The sun gear of a gearbox's second stage takes its torque from the first carrier and drives three planets. Zero is the carrier's rear face.

The carrier is a 5.5 mm steel plate, and its bore can be shaped to suit your part. The planets have 22 teeth, module 0.5, no shift, and lie from 11.4 to 26.4 mm on a 10.85 mm radius. Their ring gear has 66 teeth, and the stage must give a ratio of 4.14. From 5.8 to 31 mm the sun passes through a 12.6 mm hole in the output carrier, then a 10.2 mm one. The end of the output shaft stands at 35.3 mm and turns at another speed.

It carries 8.4 N m in both directions at up to 3,080 rpm, for a million tightenings, in grease. It must never creep out of the carrier. 1,000 are needed a year.

A ratio of 4.14 with a 66-tooth ring gives 66 / 3.14 = 21 teeth. A shift of +0.2 suits the 10.85 mm radius.

Each planet takes 8,400 / (3 x 5.25) = 533 N, about 1,200 MPa on the flanks over 15 mm before any uneven sharing. That calls for 16MnCr5, case hardened to 60 HRC.

The teeth run from the rear face to 26.6 mm in one hobbed length. The front 15 mm drive the planets and the rear 5.5 mm are the joint: the hard tips, 11.7 mm across, press into the broached carrier with 0.05 mm of interference. No key or separate seat is needed.

In front, a plain 9 mm end runs on to 34.5 mm. It is smaller than the 9.45 mm tooth roots, so the hob runs clear over it, and it enters the 10.2 mm hole freely. It stops 0.8 mm short of the output shaft, so the sun can't walk out of its press fit. The end faces are ground to length.

The model, in FreeCAD:

```python
"""Second sun. The rear end of its teeth is pressed into the first carrier. Its plain end faces the output shaft, so it can't walk out."""

import math
import FreeCAD as App
import Part
from FreeCAD import Vector

LEAD = 0.3
NOSE_FLOOR_Z = 206
MODULE = 0.5
BACKLASH = 0.03
SECOND_SUN = (21, 0.2)
SECOND_SUN_D = MODULE * (SECOND_SUN[0] + 2 + 2 * SECOND_SUN[1])  # over the tips
SUN_STOP_D = 9
WASHER_T = 0.5
END_PLAY = 0.1
THRUST_T = 1
GEAR_Z = NOSE_FLOOR_Z + THRUST_T
FIRST_W = 8
SECOND_W = 15
FIRST_Z = GEAR_Z + END_PLAY
SUN_STOP_GAP = 0.8
CARRIER_Z = FIRST_Z + FIRST_W + WASHER_T + END_PLAY
CHEEK_Z = 222.5
CHEEK_T = 4
WINDOW_Z = CHEEK_Z + CHEEK_T
SECOND_Z = WINDOW_Z + END_PLAY + WASHER_T
SHAFT_Z = 251


def polar(r, degrees):
    return Vector(r * math.cos(math.radians(degrees)), r * math.sin(math.radians(degrees)), 0)


def flank(teeth, shift, thicker, low, high):
    """Three points (radius, angle from the tooth's middle) of a 20 degree involute between two radii."""
    pressure, pitch = math.radians(20), MODULE * teeth / 2
    base = pitch * math.cos(pressure)
    involute = lambda a: math.tan(a) - a
    half = (MODULE * (math.pi / 2 + 2 * shift * math.tan(pressure)) + thicker) / (2 * pitch) + involute(pressure)
    low = max(low, base)
    return [(r, math.degrees(half - involute(math.acos(base / r)))) for r in (low, (low + high) / 2, high)]


def toothed(teeth, shift, tip_d):
    """The outline of a wheel with a tooth on +x."""
    root = MODULE * (teeth - 2.5 + 2 * shift) / 2
    side = flank(teeth, shift, -BACKLASH, root, tip_d / 2)
    foot, step = side[0][1], 360 / teeth
    edges = []
    for middle in (k * step for k in range(teeth)):
        if side[0][0] > root:
            edges.append(Part.LineSegment(polar(root, middle - foot), polar(side[0][0], middle - foot)).toShape())
        edges.append(Part.Arc(*[polar(r, middle - a) for r, a in side]).toShape())
        edges.append(Part.Arc(*[polar(side[2][0], middle + way * side[2][1]) for way in (-1, 0, 1)]).toShape())
        edges.append(Part.Arc(*[polar(r, middle + a) for r, a in reversed(side)]).toShape())
        if side[0][0] > root:
            edges.append(Part.LineSegment(polar(side[0][0], middle + foot), polar(root, middle + foot)).toShape())
        edges.append(Part.Arc(*[polar(root, middle + a) for a in (foot, step / 2, step - foot)]).toShape())
    return Part.Face(Part.Wire(edges))


SECOND_SUN_END_Z = SECOND_Z + SECOND_W + 0.2
toothed_length = SECOND_SUN_END_Z - CARRIER_Z
stop_length = SHAFT_Z - SUN_STOP_GAP - SECOND_SUN_END_Z

# the toothed end, with a lead at both ends
blank = Part.makeCylinder(SECOND_SUN_D / 2, toothed_length)
blank = blank.makeChamfer(LEAD, [e for e in blank.Edges if isinstance(e.Curve, Part.Circle)])
teeth, shift = SECOND_SUN
wheel = toothed(teeth, shift, MODULE * (teeth + 2.1 + 2 * shift))  # past the tips, which the blank gives
gear = blank.common(wheel.extrude(Vector(0, 0, toothed_length)))

# the plain end
stop = Part.makeCylinder(SUN_STOP_D / 2, stop_length, Vector(0, 0, toothed_length))
top = toothed_length + stop_length
stop = stop.makeChamfer(LEAD, [e for e in stop.Edges if isinstance(e.Curve, Part.Circle) and abs(e.CenterOfMass.z - top) < 0.01])

result = gear.fuse(stop).removeSplitter()
Part.show(result)
```
